Two posts hold a solder wire feeder 42 mm in front of its bracket, because the feeder's motor hangs in that space.

Datum: the motor's axis. The posts stand at (17, 33) and (17, −33), square to the bracket. The feeder's base has 4.5 holes there and is 7 thick; the bracket is 6 thick with M4 threads. The motor is 42.3 square, and its lead socket, 16 wide, stands out to 26.2 from the axis towards −y. The base ends 8 from the holes' centres, so keep each post within 16 diameter.

The feeder weighs about half a kilogram, rides on a moving carriage, and sees up to 40 N from the wire, which runs 60 in front of the bracket. The distance has to be equal at both posts, or the wire runs askew. 600 a year.

All this part does is keep a distance, so it is a plain tube: 6061-T6 bar, 10 in diameter, faced to 42 on the lathe, drilled 4.5 and chamfered 0.3 at the edges. Facing both ends gives length and squareness, which are what the wire's path depends on.

One M4 × 55 screw passes through base and post into the bracket: 7 + 42 + 6. The post needs no threads of its own and can go in either way round.

At 10 diameter it clears the motor's lead socket by 6. If the wire's 40 N is shared by two posts, each sees 20 × 60 / 94 = 13 MPa at its foot, so aluminium is strong enough and saves weight on the carriage.

CAD program (CadQuery, mm):

```python
"""Feeder post, drawn about its own axis, not the motor's; it stands on the bracket at z = 0."""

import cadquery as cq

CLEAR = {3: 3.4, 4: 4.5, 5: 5.5, 6: 6.6, 8: 9}
FEEDER_POST_L = 42

result = (
    cq.Workplane("XY")
    .circle(10 / 2)
    .extrude(FEEDER_POST_L)
    .faces("<Z or >Z")
    .edges()
    .chamfer(0.3)
    .faces(">Z")
    .workplane()
    .hole(CLEAR[4])
)
```
